A camera slider is driven by a roller that presses against the edge of its aluminium track. The part wanted is the roller's running surface, carried on an aluminium rim 28 mm in diameter and 10 mm wide. The shaft turns at 30 rpm with up to 0.5 N m, and the edge should pass at 50 to 60 mm/s. That edge is 7.94 mm thick with 3 mm radii and often dusty. The mounting pushes the roller 0.8 mm into the edge, which should give about 40 N, and at least 20 N of pull is needed. Production is 300 a year.

Speed sets the diameter. At 30 rpm, 36 mm gives π × 36 × 0.5 = 57 mm/s. On a 28 mm rim this leaves 4 mm of rubber, so the 0.8 mm push squeezes it by a fifth. With natural rubber of 70 Shore A I expect about 40 N from that. At a friction of 0.6 on a dusty edge the pull is 24 N; both figures need a test.

The tyre is 8 mm wide, matching the track's edge and leaving 1 mm of bare rim on each side where the mould can seal. Its outer corners have a 1 mm radius, so no sharp lip is left to tear.

It is pressed and bonded straight on to the finished rim, which keeps the bore from shrinking. The tread still draws in as it cools, by some 0.1 to 0.2 mm on the radius, and that would come off the 0.8 mm squeeze; the mould must be cut larger by as much, so that the cold tyre measures 36 mm. At full torque the bond carries 0.5 N m / 14 mm = 36 N over 704 mm², only 0.05 MPa, so it needs no grooves or keys.

CAD program (OpenSCAD, mm):

```openscad
// Tyre.

$fn = 96;

TYRE_D = 36;
TYRE_W = 8;
RIM_D = 28;
SHOULDER_R = 1;

// Half of the tyre, as (radius, z), with its outer corners rounded.
module section() {
    intersection() {
        offset(r = SHOULDER_R)
            offset(delta = -SHOULDER_R)
                translate([0, -TYRE_W / 2])
                    square([TYRE_D / 2, TYRE_W]);
        translate([RIM_D / 2, -TYRE_W])
            square([TYRE_D / 2, 2 * TYRE_W]);
    }
}

rotate_extrude()
    section();
```
